The cover wanted here closes the top of a lift screw's bearing housing and keeps the bearings in. The housing is 58 mm across with a 35 mm bore, and the upper bearing's outer ring lies 1 mm below its face. Four M5 screws on a 48 mm circle, at 45 degrees to the axes, go down through cover and housing into the frame. A 20 mm screw turns in the middle, and its ball nut, 36 mm across, comes down to 6 mm above the housing's face. The payload presses the bearings down into the housing; the worst upward pull, about 4.8 kN, comes if the motor drives the lift down onto its stops. We need 96 a year for dusty indoor use.

Height decides most here. The cap is a disc of 6061 aluminium turned from bar, 58 mm across to match the housing and 4 mm thick. That leaves 2 mm under the ball nut at its lowest. The upward pull dishes the cap between bearing and screws: 4,800 x 8 / π on a section of 37 x 4 gives about 124 MPa, roughly half the yield.

A ring 1 mm high on the underside reaches down to the bearing. It is 34.9 mm outside, so it also centres the cap in the 35 mm bore. Inside it is 29 mm, so it touches the outer ring and stays off the turning inner one.

The middle hole is 21 mm, which leaves 0.5 mm round the screw: free to turn, with little gap for dust. Four 5.5 mm holes pass the housing's own screws, so the cap needs no fasteners of its own.

The model, in build123d:

```python
"""Bearing cap."""

import math
from build123d import *

CLEAR = {3: 3.4, 4: 4.5, 5: 5.5, 6: 6.6, 8: 9, 10: 11}
SCREW_D = 20
BEARING_D = 35
HOUSING_D = 58
HOUSING_PCD = 48
CAP_T, CAP_RECESS = 4, 29


def on_circle(pcd, angles):
    return [(pcd / 2 * math.cos(math.radians(a)), pcd / 2 * math.sin(math.radians(a))) for a in angles]


DIAGONALS = (45, 135, 225, 315)
HOUSING_HOLES = on_circle(HOUSING_PCD, DIAGONALS)


def outline(points, plane=Plane.XY):
    """A polygon; a corner's third value is its radius."""
    with BuildSketch(plane) as sketch:
        Polygon(*[p[:2] for p in points], align=None)
        for x, y, radius in [p for p in points if len(p) == 3]:
            fillet(sketch.vertices().sort_by_distance((x, y, 0))[0], radius)
    return sketch.sketch


def chamfered(points):
    """A turned section's corners (radius, z); a corner's third value is its chamfer."""
    out = []
    for before, p, after in zip(points[-1:] + points[:-1], points, points[1:] + points[:1]):
        for q in (before, after) if len(p) == 3 else (None,):
            out.append(p if q is None else tuple(p[i] + (q[i] - p[i]) * p[2] / math.dist(p[:2], q[:2]) for i in (0, 1)))
    return out


def section(points):
    return outline(chamfered(points), Plane.XZ)


def rounds(points, d, z0, z1, mode=Mode.ADD):
    with Locations(*[(x, y, (z0 + z1) / 2) for x, y in points]):
        Cylinder(d / 2, abs(z1 - z0), mode=mode)


def holes(points, d, z0, z1):
    rounds(points, d, z0, z1, Mode.SUBTRACT)


BEARING_CAP = [
    (SCREW_D / 2 + 0.5, 0), (CAP_RECESS / 2, 0), (CAP_RECESS / 2, -1), (BEARING_D / 2 - 0.05, -1, 0.3), (BEARING_D / 2 - 0.05, 0), (HOUSING_D / 2, 0, 0.5), (HOUSING_D / 2, CAP_T, 0.5), (SCREW_D / 2 + 0.5, CAP_T, 0.5),
]

with BuildPart() as cap:
    revolve(section(BEARING_CAP), Axis.Z)
    holes(HOUSING_HOLES, CLEAR[5], 0, CAP_T)

result = cap.part
```
